We need the moving jaw of a cord clamp that sits inside a connector's handle, close to 415 V terminals. It presses the sheath of a 15 to 28 mm cord into a fixed saddle.

Take as datum the saddle's flat face, which contains the connector's axis, midway between the two clamp screws. The saddle's bed is 10 mm deep. The gap for the cord must be 12.5 mm when the jaws meet and 24.5 mm when yours is raised by 12 mm.

The screws are 3.9 by 25 mm tapping screws, 34 mm apart, with heads 7.4 mm across. They turn into the saddle, and must still reach 9 mm into it when your jaw is raised. Two posts of the saddle, 44 mm apart inside, rise 5 mm past its face. The raised jaw has to stay within 27.4 mm of the axis, and the handle's ribs begin 7 mm behind the screws.

The cord is pulled with 275 N for a minute, of which this jaw carries about half. Volume: 10,000 a year.

What limits this jaw is its raised position, where it must clear the handle and still hang on its screws. I injection mould it in flame-retardant nylon with 30% glass, for stiffness and safety near the terminals.

A 25 mm screw that keeps 9 mm in the saddle at 12 mm of lift leaves 4 mm for the pads under the heads, so they are 4 mm thick. Their 4.4 mm holes let the screws slide. The back is rounded to 27 mm about the axis as it lies when raised, which clears the handle.

At 43 mm long, the jaw slides between the saddle's posts with 0.5 mm at each end. Its bed is 2.5 mm deep, which completes the 12.5 mm gap. That gap squeezes a 15 mm cord by 2.5 mm, and the 24.5 mm gap of the raised jaw squeezes a 28 mm cord by 3.5 mm.

Two 3 mm cheeks carry the squeeze from screw to screw. They stand 12 mm high over the middle 24 mm, where the cord bends them, and avoid a thick lump in the mould. The 8 mm channel between them also takes the screw heads. A blunt tooth 1 mm high on each cheek bites the sheath.

The model, in build123d:

```python
"""Clamp strap."""

from math import radians, tan
from build123d import *

DRAFT = 0.5
WALL = 3
CLEAR_R = 2.2
CLAMP_R = 27
CLAMP_W = 14
CLAMP_PITCH = 34
CLAMP_LIFT = 12
BED_R = 12.5
STRAP_BED = 2.5
TOOTH_H = 1
STRAP_L = 43
STRAP_H = 12
STRAP_PAD = 4


def revolved(*outline, span=(0, 360)):
    """An outline of (r, z) turned about Z."""
    with BuildPart() as body:
        with BuildSketch(Plane.XZ.rotated((0, 0, span[0]))):
            Polygon(*outline, align=None)
        revolve(axis=Axis.Z, revolution_arc=span[1] - span[0])
    return body.part


def post(r, root, tip, draft=DRAFT, rounded=0):
    """A round post, or the core of a hole, that narrows from its root; its tip may be rounded."""
    with BuildPart() as body:
        add(revolved((0, root), (r, root), (r - abs(tip - root) * tan(radians(draft)), tip), (0, tip)))
        if rounded:
            fillet(body.edges().sort_by(Axis.Z)[-1 if tip > root else 0], rounded)
    return body.part


def bar(width, height, root, tip, corner=0, draft=DRAFT):
    """A rectangular post that narrows from its root."""
    with BuildPart() as body:
        with BuildSketch(Plane.XY.offset(root)):
            RectangleRounded(width, height, corner) if corner else Rectangle(width, height)
        extrude(amount=abs(tip - root), taper=draft)
        if tip < root:
            mirror(about=Plane.XY.offset(root), mode=Mode.REPLACE)
    return body.part


def cord_bed(depth):
    """The cord's room in a jaw, which leaves a blunt tooth on each cheek."""
    edge, root = CLAMP_W / 2, BED_R + TOOTH_H
    half = [(0, edge), (root, edge), (BED_R, edge - 1), (BED_R, edge - 2), (root, edge - 3.5)]
    return Plane.XZ.shift_origin((0, 0, depth - BED_R)) * revolved(*half, *((r, -z) for r, z in reversed(half)))


length = STRAP_L
height = STRAP_H
bed = STRAP_BED
pad = STRAP_PAD
hole_r = CLEAR_R
lift = CLAMP_LIFT

with BuildPart() as body:
    add(bar(length, CLAMP_W, 0, height))
    with Locations((0, 0, -lift)):
        Cylinder(CLAMP_R, 2 * CLAMP_W, rotation=(90, 0, 0), mode=Mode.INTERSECT)
    add(cord_bed(bed), mode=Mode.SUBTRACT)
    add(bar(2 * length, CLAMP_W - 2 * WALL, height, pad), mode=Mode.SUBTRACT)
    add(bar(CLAMP_PITCH - 8.5, CLAMP_W - 2 * WALL, height, 0), mode=Mode.SUBTRACT)
    with GridLocations(CLAMP_PITCH, 0, 2, 1):
        add(post(hole_r, 0, pad), mode=Mode.SUBTRACT)

result = body.part
```
